Five elastic cords from a set of finger extensions need an anchorage on the forearm, and this is the band that gives it. With x = 0 at the wrist joint and x toward the hand, the wrist behind it measures 57 x 40 mm with 18 mm corners, 163 mm in girth. Wrists 10 mm smaller or larger must fit too.

Sewn onto the band will be:
- a plate on the back of the wrist, 28 mm wide, from x = -31.5 to -3, with knots reaching 3.4 mm further back, and a cloth patch over it;
- a small eye for the thumb's cord at the front edge on the thumb's side;
- a closing tab, 22 mm wide, and its hook tape along the rear edge; the tab can bridge a gap between the band's ends.

Each cord may pull 5 N toward the hand. The wrist bends 60 degrees both ways. The band lies on bare, sweaty skin. Make 100 a year.

The band spreads the cords' pull over the skin and gives the sewn parts a firm bed. Padded cloth, 3 mm thick, does both. It is laser-cut as one straight strip, since the wrist is taken as even in girth over this length.

The strip is 36 mm wide, from x = -2 to -38. That keeps it behind the wrist joint and leaves about 3 mm of cloth behind the knots.

Only friction holds it there, and its own is too little. Five cords at 5 N pull 25 N. A wrist bears about 4 kPa for long, which over 147 x 36 mm presses with 21 N and, at a friction of 0.5 on damp skin, holds 11 N. Alone, the band would creep onto the joint. So two straps that do not stretch tie its rear edge to a second band, 50 mm wide, round the thick of the forearm, from x = -138 to -188. That one is of the same padded cloth and 224 mm long inside, cut 232 mm long. At the same pressure it presses with 45 N and holds 22 N, or 18 N with a fifth taken off for the forearm's taper. Together the two bands hold 29 N against the cords' 25 N.

The straps are cut from woven polyester, 1.5 mm thick, and bridge the 100 mm between the bands. They widen from 12 mm at the wrist to 20 mm at the forearm. Each end laps 8 mm onto the outside of its band and is sewn down; at the wrist that is at the two back corners, beside the knots and clear of the closing tab. The wearer draws the second band back until the straps are taut, then closes it.

On a forearm of 251 mm the second band's ends lie 27 mm apart. It needs a tab and hook tape of its own, which are asked of the closing tab's designer: as long as the first, but 36 mm wide. The first tab still laps 20 mm over a gap of 43 mm, so one of that length fits forearms from 224 to 267 mm.

The wrist band's length is 147 mm along the inside: three corners of 90 degrees and one of 45 at 18 mm radius make 99 mm, and the flats add 48. The flat blank is cut 155 mm long, since the middle of the cloth runs 1.5 mm further out round the corners. On a 163 mm wrist the ends lie 16 mm apart. They would meet at 147 mm, so the smallest wrist, 153 mm, still closes without an overlap. On larger wrists the tab bridges a wider gap. The gap lies at the palm-side corner under the little finger, away from plate and eye. All corners of both bands are rounded to 3 mm; the straps' ends are square and sewn down.

The model, in build123d:

```python
"""Cuff. Padded cloth. Its ends meet on a wrist of 147 girth, and on one of 190 the tab still laps 20.
Two straps tie it to a second band on the forearm, which keeps the cords from pulling it onto the wrist joint."""

import math
from build123d import *

WRIST_WIDTH, WRIST_DEPTH, WRIST_R = 57, 40, 18  # the cuff has the same girth from front to back and is cut as a straight strip
CUFF_FRONT, CUFF_WIDTH, CUFF_THICK, CUFF_CORNER = -2, 36, 3, 3
CUFF_OPEN = 45  # degrees of the wrist's corner that lie bare between its ends, which the tab bridges
BAND_FRONT, BAND_WIDTH, BAND_R = -138, 50, 32  # the second band, round the thick of the forearm
STRAP_ANGLE, STRAP_WRAP = 30, 33  # degrees from the back to the strap's middle, and across the strap
STRAP_THICK, STRAP_LAP, STRAP_SUNK = 1.5, 8, 0.2  # its seams draw it this far into the padding
SIDE_FLAT, BACK_FLAT = WRIST_DEPTH - 2 * WRIST_R, WRIST_WIDTH - 2 * WRIST_R
CUFF_BACK = CUFF_FRONT - CUFF_WIDTH


def polar(radius, angle):
    return Vector(radius * math.cos(math.radians(angle)), radius * math.sin(math.radians(angle)))


CUFF_WRAP = 90 - CUFF_OPEN
CUFF = dict(start=Vector(-WRIST_WIDTH / 2, SIDE_FLAT / 2 - 1), heading=90,
            legs=[(1, 90, WRIST_R), (BACK_FLAT, 90, WRIST_R), (SIDE_FLAT, 90, WRIST_R), (BACK_FLAT, CUFF_WRAP, WRIST_R), (1, 0, 0)],
            thick=CUFF_THICK, rear=CUFF_BACK, width=CUFF_WIDTH, corners=(CUFF_CORNER, CUFF_CORNER))
BAND = CUFF | dict(start=Vector(-BACK_FLAT / 2 - BAND_R, SIDE_FLAT / 2 - 1), legs=[(flat, bend, BAND_R) for flat, bend, _ in CUFF["legs"]],
                   rear=BAND_FRONT - BAND_WIDTH, width=BAND_WIDTH)


def strip(start, heading, legs, thick, rear, width, corners):
    with BuildPart() as part:
        with BuildSketch(Plane.YZ.offset(rear)):
            with BuildLine():
                ends = []
                for out in (0, thick):
                    at, course = start + polar(out, heading + 90), heading
                    ends.append(at)
                    for flat, bend, radius in legs:
                        at = Line(at, at + polar(flat, course)) @ 1
                        if bend:
                            at = JernArc(at, polar(1, course), radius + out, -bend) @ 1
                            course -= bend
                    ends.append(at)
                cuts = [Line(ends[k], ends[k + 2]) @ 0.5 for k in (0, 1)]
            make_face()
        extrude(amount=width, dir=(1, 0, 0))
        # Round corners, cut square to the cloth at each end
        for cut, toward, radius in zip(cuts, (heading, course + 180), corners):
            inward, normal = polar(1, toward), polar(1, toward + 90)
            with BuildSketch(Plane((rear + width / 2, cut.X, cut.Y), (0, inward.X, inward.Y), (0, normal.X, normal.Y))):
                Rectangle(2 * radius, width + 2)
                RectangleRounded(4 * radius, width, radius, align=(Align.MIN, Align.CENTER), mode=Mode.SUBTRACT)
                with Locations((-radius / 2 - 0.4, 0)):
                    Rectangle(radius, width + 2, mode=Mode.SUBTRACT)
            extrude(amount=thick, both=True, mode=Mode.SUBTRACT)
    return part.part


def strap(side):
    """From the cuff's back corner on that side (1 is the thumb's) to the second band, sewn on outside both."""
    near, far = (radius + CUFF_THICK - STRAP_SUNK for radius in (WRIST_R, BAND_R))
    inside = [(BAND_FRONT - STRAP_LAP, far), (BAND_FRONT + 1, far), (CUFF_BACK - 1, near), (CUFF_BACK + STRAP_LAP, near)]
    with BuildPart() as part:
        with BuildSketch(Plane.XZ.rotated((-side * STRAP_ANGLE - STRAP_WRAP / 2, 0, 0))):
            Polygon(*inside, *((x, r + STRAP_THICK) for x, r in reversed(inside)), align=None)
        revolve(axis=Axis.X, revolution_arc=STRAP_WRAP)
    return Pos(0, side * BACK_FLAT / 2, SIDE_FLAT / 2) * part.part


pieces = [strip(**CUFF), strap(1), strap(-1), strip(**BAND)]
with BuildPart() as cuff:
    add(pieces)

result = cuff.part
```
